This plate fixes a hand-guided tool stand to a workbench and holds its two upright columns. Measured from the middle of the bench face, with x along the stand's arm, the bench has M8 threaded inserts at x ±90, y ±45 mm, and the columns stand at x ±75, y 0; they are hardened 25 h6 steel with an M10 thread 22 mm deep in the foot, and must stand parallel without shake. Each column can bring 150 N m to its foot, bending it in y, and a stop lands on the plate's top round the front column with about 2.4 kN. Nothing may stand out underneath, one fitter lifts the whole stand, so the plate may weigh 2.5 kg at most, and 150 are needed a year for indoor use.

The plate has to hold two columns upright against 150 N m each and stay under 2.5 kg. I mill it from 6061-T6 plate, 210 x 120 x 30 mm, which comes to about 1.9 kg; steel would be about 5.6 kg.

Each column stands in a 25.03 mm seat, 22 mm deep. Taken as a couple over two thirds of that depth, 150 N m gives about 10 kN, or some 37 MPa on the seat's wall on average and 74 MPa at its top and bottom, where the pressure peaks; 6061-T6 yields at about 275 MPa, so the wall holds. The 8 mm left below takes a countersunk M10 that pulls the column down, with its head under the bench face. An M8 thread from each end of the plate, at half height, takes a set screw that presses the column to one side of its seat and removes the slip fit's shake.

Both seats are bored in one set-up, to 0.04 mm in position, so the columns stand parallel. The bench screws are sunk in 15 mm counterbores, and the outline leaves 7.5 mm of metal outside them.

CAD program (FreeCAD, mm):

```python
"""Base plate."""

import FreeCAD as App
import Part
from FreeCAD import Vector

CLEARANCE = {4: 4.5, 5: 5.5, 6: 6.6, 8: 9.0, 10: 11.0}  # ISO 273 medium
COUNTERBORE = {4: (8, 5), 5: (10, 5.5), 6: (11, 6.5), 8: (15, 9)}  # diameter and depth for ISO 4762 heads
SINK_HEAD, SINK_UNDER = 2.24, 0.3  # ISO 10642: a head's size in diameters, and how far it lies under the face
EDGE = 0.5  # lead-in of seats, break of edges
BASE_L, BASE_W, BASE_T = 210, 120, 30
BASE_CORNER, BASE_EDGE = 2, 1.5
BENCH_X, BENCH_Y = 180, 90  # four M8 socket screws into the bench
COLUMN_PITCH = 150
COLUMN_X = COLUMN_PITCH / 2
COLUMN_SEAT = 25.03  # slip fit on the columns
SEAT_DEPTH = 22
CROSS_Z = BASE_T / 2
DOWN = Vector(0, 0, -1)
UP = Vector(0, 0, 1)


def plain_hole(d, depth, at, direction):
    """A flat-ended hole from a point on a face into the part."""
    return Part.makeCylinder(d / 2, depth, at, direction)


def lead_in(d, at, direction, size=EDGE):
    return Part.makeCone(d / 2 + size, d / 2, size, at, direction)


def cap_screw_hole(size, depth, at, direction):
    d, head_depth = COUNTERBORE[size]
    return [
        plain_hole(CLEARANCE[size], depth, at, direction),
        plain_hole(d, head_depth, at, direction),
    ]


def sink_depth(size):
    return (SINK_HEAD * size - CLEARANCE[size]) / 2 + SINK_UNDER


def countersunk_hole(size, depth, at, direction):
    return [
        plain_hole(CLEARANCE[size], depth, at, direction),
        lead_in(CLEARANCE[size], at, direction, sink_depth(size)),
    ]


x, y, c = BASE_L / 2, BASE_W / 2, BASE_CORNER
plan = Part.makePolygon([
    Vector(-x + c, -y, 0),
    Vector(x - c, -y, 0),
    Vector(x, -y + c, 0),
    Vector(x, y - c, 0),
    Vector(x - c, y, 0),
    Vector(-x + c, y, 0),
    Vector(-x, y - c, 0),
    Vector(-x, -y + c, 0),
    Vector(-x + c, -y, 0),
])
base = Part.Face(plan).extrude(Vector(0, 0, BASE_T))
base = base.makeChamfer(BASE_EDGE, [e for e in base.Edges if e.CenterOfMass.z > BASE_T - 0.01])
base = base.makeChamfer(EDGE, [e for e in base.Edges if e.CenterOfMass.z < 0.01])

holes = []
for sx in (-1, 1):
    for sy in (-1, 1):
        holes += cap_screw_hole(8, BASE_T, Vector(sx * BENCH_X / 2, sy * BENCH_Y / 2, BASE_T), DOWN)
for side in (-1, 1):
    seat = Vector(side * COLUMN_X, 0, BASE_T)
    holes.append(plain_hole(COLUMN_SEAT, SEAT_DEPTH, seat, DOWN))
    holes.append(lead_in(COLUMN_SEAT, seat, DOWN))
for side in (-1, 1):  # for the column screws
    holes += countersunk_hole(10, BASE_T, Vector(side * COLUMN_X, 0, 0), UP)
for side in (-1, 1):  # cross screws
    holes.append(plain_hole(8, BASE_L / 2 - COLUMN_X, Vector(side * BASE_L / 2, 0, CROSS_Z), Vector(-side, 0, 0)))

for hole in holes:
    base = base.cut(hole)

result = base.removeSplitter()
Part.show(result)
```
